Please design the bare circuit board that carries a chiller display interface's connectors. Dry air, 0 to 50 °C; 2,000 a year.

Datum: board centre, x right, y rear, mm. M3 spacers below at (±70, ±40), (24, -35), (-35, -35) and (24, 30.5).

Soldered tails, 3 long from each connector's seat, centred at:
- 2.54 grid, 0.6 x 0.4 tails: 2 x 20 at (29.1, -43.5); 2 x 13 at (-39.48, -43.5); from below, 2 x 20 at (35.3, 44.5)
- 2.54 grid, 0.64 square: 2 x 5 at (-10.7, 42.27)
- 3.81 grid, 0.9 x 0.6: 2 x 3 at (-53, 35.405)
- Legs 2.75 x 0.4, 3.4 long: (-60.8, 45.5), (-45.2, 45.5)

Plugging presses down 99 N in all on the front pair and up 60 N on the rear 2 x 20. Bending limit: 1 mm. Stay within x ±80, y ±55 so that cable plugs clear the rear edge.

The tails settle the thickness. At 1.6 mm, a 3 mm tail stands 1.4 mm proud for its solder, and a much thicker board would bury it. Seven spacers and their screws, three of them near the sockets, take the plugging force, so stiffness need not come from thickness. The 1 mm bending limit is still to be tested.

FR4 laminate is strong enough and takes plated holes. The board is drilled and then routed to a plain 150 x 100 mm rectangle. That leaves 3.25 mm of material between the corner screw holes and the ends, and 3 mm between the leg holes and the rear edge.

Each lead hole is 0.2 to 0.3 mm over the lead's diagonal, so parts drop in and solder can rise: 1.0 mm for the 0.6 x 0.4 tails, 1.1 mm for the square pins, 1.3 mm for the 0.9 x 0.6 tails and 3.0 mm for the legs. Screw holes are 3.5 mm, which gives M3 screws 0.25 mm all round. Two 3 mm tooling holes sit at (±70, -45).

The part in build123d (millimetres):

```python
"""Board."""

from build123d import *

BOARD_L, BOARD_W, BOARD_T = 150, 100, 1.6
SCREW_HOLE, SCREW_X, SCREW_Y = 3.5, 70, 40  # M3 clearance, on the chiller's spacers
SOCKET_SCREWS = [(24, -35), (-35, -35), (24, 30.5)]  # a spacer beside each socket takes its plugging force
TOOLING_HOLE, TOOLING_Y = 3, -45
FORK_HOLE, PIN_HOLE, BLADE_HOLE, LEG_HOLE = 1.0, 1.1, 1.3, 3.0  # plated, 0.2 to 0.3 over the leads
GRID = 2.54
POWER_AT = (-53, 33.5)
RIBBON_AT = (-10.7, 41)
PORT_SOCKET_AT = (29.1, -43.5)
BUS_SOCKET_AT = (PORT_SOCKET_AT[0] - 27 * GRID, PORT_SOCKET_AT[1])
PANEL_SOCKET_AT = (35.3, 44.5)
LONG_COLUMNS, SHORT_COLUMNS = 20, 13
BLADE_PITCH = 3.81
LEG_X = 7.8
LEG_Y = 12
RIBBON_COLUMNS = 5


def socket_leads(columns):
    """Leads in the pin order of IEC 60603-13: odd pins in the row beside the key."""
    return [((c - (columns - 1) / 2) * GRID, row * GRID / 2) for c in range(columns) for row in (1, -1)]


def moved(points, to):
    return [(x + to[0], y + to[1]) for x, y in points]


SCREWS = [(sx * SCREW_X, sy * SCREW_Y) for sx in (-1, 1) for sy in (-1, 1)] + SOCKET_SCREWS
TOOLING = [(sx * SCREW_X, TOOLING_Y) for sx in (-1, 1)]
PORT_LEADS = moved(socket_leads(LONG_COLUMNS), PORT_SOCKET_AT)
BUS_LEADS = moved(socket_leads(SHORT_COLUMNS), BUS_SOCKET_AT)
PANEL_LEADS = moved([(x, -y) for x, y in socket_leads(LONG_COLUMNS)], PANEL_SOCKET_AT)
RIBBON_LEADS = moved([(x, GRID / 2 - y) for x, y in socket_leads(RIBBON_COLUMNS)], RIBBON_AT)
POWER_LEADS = moved([(c * BLADE_PITCH, row * BLADE_PITCH) for c in (-1, 0, 1) for row in (0, 1)], POWER_AT)
POWER_LEGS = moved([(-LEG_X, LEG_Y), (LEG_X, LEG_Y)], POWER_AT)

with BuildPart() as board:
    with BuildSketch():
        Rectangle(BOARD_L, BOARD_W)
        for d, places in [(SCREW_HOLE, SCREWS), (TOOLING_HOLE, TOOLING),
                          (BLADE_HOLE, POWER_LEADS), (LEG_HOLE, POWER_LEGS),
                          (PIN_HOLE, RIBBON_LEADS), (FORK_HOLE, PORT_LEADS + BUS_LEADS + PANEL_LEADS)]:
            with Locations(*places):
                Circle(d / 2, mode=Mode.SUBTRACT)
    extrude(amount=BOARD_T)

result = board.part
```
